- Carries the front controls of a waist-high robot: emergency stop, main switch, charge socket and two fuse holders.
- Datum: the front faces of two upright 30 mm slotted posts, centred 95 mm left and right of the middle; heights from the floor.
- Stop, main switch and socket have 22 mm barrels. The stop's collar is 42 mm across and the switch's plate 34 mm square; both are worked from above, about 250 mm high.
- Fuse holders: two M3 screws 32 mm apart, with a 15 mm boss between them.
- A skirt is lowered round it from above, until the top of its 2.5 mm thick rim is 268 mm high. The rim's front edge is an arc of 646 mm radius, 101 mm ahead of the datum at its middle.
- A hard slap on the stop: 200 N.
- Twenty a year, indoors.

One bend gives both faces that the controls need: a shelf to press down on, and an upright against the posts for socket and fuses. The part is 3 mm 5052-H32, laser-cut, bent and powder-coated, 300 mm wide.

The shelf reaches 89 mm forward. The skirt's rim stops 15.5 mm above the shelf, so even a square corner would clear it as the skirt comes down. But if the console is lifted straight up with the skirt on, a square corner at 150 mm from the middle would run about 6 mm into the rim, so both front corners are cut off by 30 mm. That leaves just under 1 mm to the rim.

Stop and main switch take 22.3 mm holes 52 mm apart across the shelf, which leaves about 14 mm between collar and switch plate. The stop lies 43 mm ahead of the posts. A 200 N slap gives 8.6 N m at the bend, or 19 MPa on 450 mm³.

The upright rises 66 mm, with two screw holes over each post. Pressed-in M3 nuts take the fuse holders, so nobody has to reach behind.

CAD program (FreeCAD, mm):

```python
"""Console. z = 0 is the shelf's upper face, 250 above the floor; the posts' front faces lie at y = -83, and -y is forward."""

import math

import FreeCAD as App
import Part
from FreeCAD import Vector

POST = 30
POST_X = 95
POST_YS = (-68, 172)
THICK_T, THICK_R = 3, 3.5
CONSOLE_X, CONSOLE_FRONT, CONSOLE_Z, CONSOLE_TOP, CONSOLE_SCREW_ZS = 150, -172, 250, 316, (280, 304)
CONSOLE_Y = POST_YS[0] - POST / 2
STOP_AT, MAIN_SWITCH_AT, SOCKET_AT, FUSE_ATS, FUSE_BOLTS = (0, -126), (52, -130), (-64, 280), [(0, 304), (48, 304)], 32
PANEL_HOLE = 22.3  # for 22 mm controls to IEC 60947-5-1
CLEAR = {3: 3.4, 4: 4.5, 5: 5.5, 6: 6.6}
CLINCH = {3: (4.2, 6.3, 1.5), 4: (5.4, 7.9, 2)}  # shank, body, height
Y = Vector(0, 1, 0)
Z = Vector(0, 0, 1)
SIDES = (-1, 1)


def drill(shape, points, way, d, depth):
    """Holes that start at the points and run along way."""
    return shape.cut([Part.makeCylinder(d / 2, depth, Vector(*p), way) for p in points])


def folded(front, back, top, t, r):
    """The section of bent sheet: a shelf below z = 0 and a wall in front of y = back."""
    x = -CONSOLE_X
    cy, cz = back - t - r, r  # the bend's centre

    def bend(radius):
        k = radius * math.sqrt(0.5)
        return Part.Arc(Vector(x, cy, cz - radius), Vector(x, cy + k, cz - k), Vector(x, cy + radius, cz))

    def line(a, b):
        return Part.LineSegment(Vector(x, *a), Vector(x, *b))

    section = [
        line((front, -t), (cy, -t)),
        bend(r + t),
        line((back, cz), (back, top)),
        line((back, top), (back - t, top)),
        line((back - t, top), (back - t, cz)),
        bend(r),
        line((cy, 0), (front, 0)),
        line((front, 0), (front, -t)),
    ]
    return Part.Face(Part.Wire([s.toShape() for s in section]))


CONSOLE_SCREWS = [(s * POST_X, z) for s in SIDES for z in CONSOLE_SCREW_ZS]
FUSE_SCREWS = [(x + s * FUSE_BOLTS / 2, z) for x, z in FUSE_ATS for s in SIDES]

section = folded(CONSOLE_FRONT, CONSOLE_Y, CONSOLE_TOP - CONSOLE_Z, THICK_T, THICK_R)
console = section.extrude(Vector(2 * CONSOLE_X, 0, 0))
corners = [
    e for e in console.Edges
    if abs(e.CenterOfMass.y - CONSOLE_FRONT) < 0.01 and abs(abs(e.CenterOfMass.x) - CONSOLE_X) < 0.01
]
console = console.makeChamfer(30, corners)
console = drill(console, [(*p, 0) for p in (STOP_AT, MAIN_SWITCH_AT)], -Z, PANEL_HOLE, THICK_T)
for points, d in (([SOCKET_AT], PANEL_HOLE), (CONSOLE_SCREWS, CLEAR[5]), (FUSE_SCREWS, CLINCH[3][0]), (FUSE_ATS, 16)):
    console = drill(console, [(a, CONSOLE_Y, b - CONSOLE_Z) for a, b in points], -Y, d, THICK_T)

result = console
Part.show(result)
```
